Some air pads on a measuring machine's ram are pressed on by springs. This part holds the springs, sets their preload and is locked with a nut.

Distances from the ram's face:
- The pad's back, and the centre of the ball that presses on it, are at 14 mm.
- The ball belongs to a plunger with an 8.2 mm body from 17 to 24, then a 4 mm pin that ends at 28.9.
- Sixteen disc springs, 8 mm outside, sit on the pin against the body. Squeezed to 7.4 mm they give the 225 N we want.
- The guide's wall, from 17 to 29, has an M12 x 1 thread. A lock nut 6 high bears on its outside.
- A cover stands at 48.

The worst load is 400 N. The fitter sets it from outside with a key, with the pad in place. 240 a year.

Setting from outside suggests a hollow screw: the thread moves the spring's seat, and the bore guides plunger and springs. So the housing is an M12 x 1 stud, 28 long, from 17 to 45 mm off the ram. It starts flush with the wall's inside, 3 mm clear of the pad, and ends 10 mm beyond the lock nut.

The bore is 8.3 mm, 0.1 over the plunger, which it guides for 7 mm. It is 14.4 deep with a flat floor, so that the springs are 7.4 high when the plunger is in its place and the pin still has 2.5 mm to go.

Under the thread the wall is about 1.2 mm thick. Its 37 mm² take 400 N at 11 MPa. The lock nut pulls harder on the same wall, because the bore runs 2.4 mm past the face it bears on: tightened to 10 Nm it pulls with about 4.2 kN, which makes 113 MPa. C45 yields at about 340 MPa, so the nut gets 10 Nm and no more. That suits C45, and the fine thread helps, because it leaves more wall and sets the preload finely.

A 5 mm hexagon socket is broached in the outer end. The rest is turned from bar.

CAD program (FreeCAD, mm):

```python
"""Ram spring housing. z = 0 is the ball's centre, 14 mm off the ram's face, and z points away from the ram."""

import math
import FreeCAD as App
import Part
from FreeCAD import Vector

d, pitch, length, key = 12, 1, 31, 5
bore, stack = 8.3, 17.4  # DIN 2093 A8 nested in pairs: 8 free, 225 N as fitted, against 161 N at X's peak force
Z = Vector(0, 0, 1)

THREAD_START = 3  # above the ball's centre, which is the origin of adjusters and plungers


def screw_body():
    r, lead, end = d / 2, pitch, length
    return [(r - lead, THREAD_START), (r, THREAD_START + lead), (r, end - lead), (r - lead, end), (0, end)]


def hexagon(flats, z):
    radius = flats / 2 / math.cos(math.pi / 6)
    points = [Vector(radius * math.cos(k * math.pi / 3), radius * math.sin(k * math.pi / 3), z) for k in range(6)]
    return Part.Face(Part.makePolygon(points + points[:1]))


housing_profile = [Vector(x, 0, z) for x, z in [(0, THREAD_START), *screw_body()]]
part = Part.Face(Part.makePolygon(housing_profile + housing_profile[:1])).revolve(Vector(0, 0, 0), Z, 360)

housing_bore = Part.makeCylinder(bore / 2, stack - THREAD_START + 0.1, Vector(0, 0, THREAD_START - 0.1))
part = part.cut(housing_bore)

socket_hole = Part.makeCylinder(key / 2, key + 2 + 0.1, Vector(0, 0, length - key - 2))
part = part.cut(socket_hole)
key_socket = hexagon(key, length).extrude(Vector(0, 0, -key))
part = part.cut(key_socket).removeSplitter()

result = part
Part.show(result)
```
